- Connects the inner end of a choke's foil coil to a fixed copper bar in a motor drive: 480 A, day and night.
- Datum: the M10 bolt in the bar's front face; x to the right, y to the rear, z up.
- The bar is 40 wide and ends at z 15. The choke slides backward onto it, and may sit 2 off in x or z.
- The coil's former has its front face at y 74, with its middle at x 42. The foil, 90 wide, runs from z 36 to 126. It is joined to the lead and wound over it.
- A laminate panel at y 20.5 to 22.5 has a slot from x -21.5 to 63.5, open upward from z 24, which steadies the lead.
- The earthed core begins at y 80, also inside the former; it needs 5.5 to the lead.
- Dusty air. Yearly number: 2,000.

This lead must get from the bar to the coil, 74 mm further back and 42 mm to the right. It is one piece of 5 mm copper, laser-cut and bent twice, so there is no joint between bolt and foil.

The foot stands in front of the bar, because the choke arrives from the front. From there a flat arm runs back and sideways through the panel's slot, and a straight upright lies on the former. Each stretch is 40 mm wide: 480 A / 200 mm² = 2.4 A/mm². The inside corners have a radius of 5 mm.

The upright stops 3 mm below the foil's upper edge, which leaves 87 mm of the foil's width to weld. Being only 5 mm thick, it adds little under the winding. Its rear face keeps 6 mm from the core.

The bolt hole is 14 mm for M10, which takes up the 2 mm by which the choke may be off. The bolted face is tinned to keep its contact.

The part in CadQuery (millimetres):

```python
"""Right start lead.

The origin is the drive's, not the bolt: the bolt in the front face of the bar, here called the riser, is at (63, -259, 985).
"""

import cadquery as cq

THICK = 3
BAR_W, BAR_T = 40, 5  # copper bars
HALF = 215
TOP = 950
FRONT = -372
RISER_Y = -254
RISER_BOLT_Z = 985
LINK_X = 63
CHOKE_Y, CHOKE_Z = -119, TOP + THICK
CORE_W = 60
LEG_H = 96
GAP = 5
LEG_X = 105
WINDOW_Z, WINDOW_H = CHOKE_Z + CORE_W, LEG_H + 2 * GAP
FORMER_D = 132
COIL_H = 90
BLOCK_T = (WINDOW_H - COIL_H) / 2
COIL_Z = WINDOW_Z + BLOCK_T
START_LEAD_Y = CHOKE_Y - FORMER_D / 2
LEAD_BOTTOM = 967
LEAD_STEP_Z = 1009
LEAD_TOP = COIL_Z + COIL_H - 3
LEAD_HOLE = 14


def lead_section(workplane, y, top):
    """From the pad on the riser, back under the coil and up."""
    pad_y = RISER_Y - BAR_T
    inner, outer = BAR_T, 2 * BAR_T  # bend radii
    return (
        workplane.moveTo(pad_y - BAR_T, LEAD_BOTTOM)
        .lineTo(pad_y - BAR_T, LEAD_STEP_Z - inner)
        .tangentArcPoint((pad_y + inner, LEAD_STEP_Z + BAR_T), relative=False)
        .lineTo(y - outer, LEAD_STEP_Z + BAR_T)
        .tangentArcPoint((y - BAR_T, LEAD_STEP_Z + outer), relative=False)
        .lineTo(y - BAR_T, top)
        .lineTo(y, top)
        .lineTo(y, LEAD_STEP_Z + outer)
        .tangentArcPoint((y - outer, LEAD_STEP_Z), relative=False)
        .lineTo(pad_y + inner, LEAD_STEP_Z)
        .tangentArcPoint((pad_y, LEAD_STEP_Z - inner), relative=False)
        .lineTo(pad_y, LEAD_BOTTOM)
        .close()
    )


def notch(x0, x1, y0, y1):
    """A cutter over the height of the lead, with rounded corners."""
    return (
        cq.Workplane("XY")
        .box(x1 - x0, y1 - y0, LEAD_TOP - LEAD_BOTTOM, centered=False)
        .edges("|Z")
        .fillet(BAR_T)
        .translate((x0, y0, LEAD_BOTTOM))
    )


half, middle = BAR_W / 2, (START_LEAD_Y + RISER_Y) / 2 - BAR_T
bolt_hole = (
    cq.Workplane("XZ", origin=(LINK_X, RISER_Y - BAR_T, RISER_BOLT_Z))
    .circle(LEAD_HOLE / 2)
    .extrude(BAR_T)
)

result = (
    lead_section(cq.Workplane("YZ", origin=(LINK_X - half, 0, 0)), START_LEAD_Y, LEAD_TOP)
    .extrude(LEG_X - LINK_X + BAR_W)
    .cut(notch(0, LEG_X - half, middle + half, CHOKE_Y))
    .cut(notch(LINK_X + half, HALF, FRONT, middle - half))
    .cut(bolt_hole)
)
```
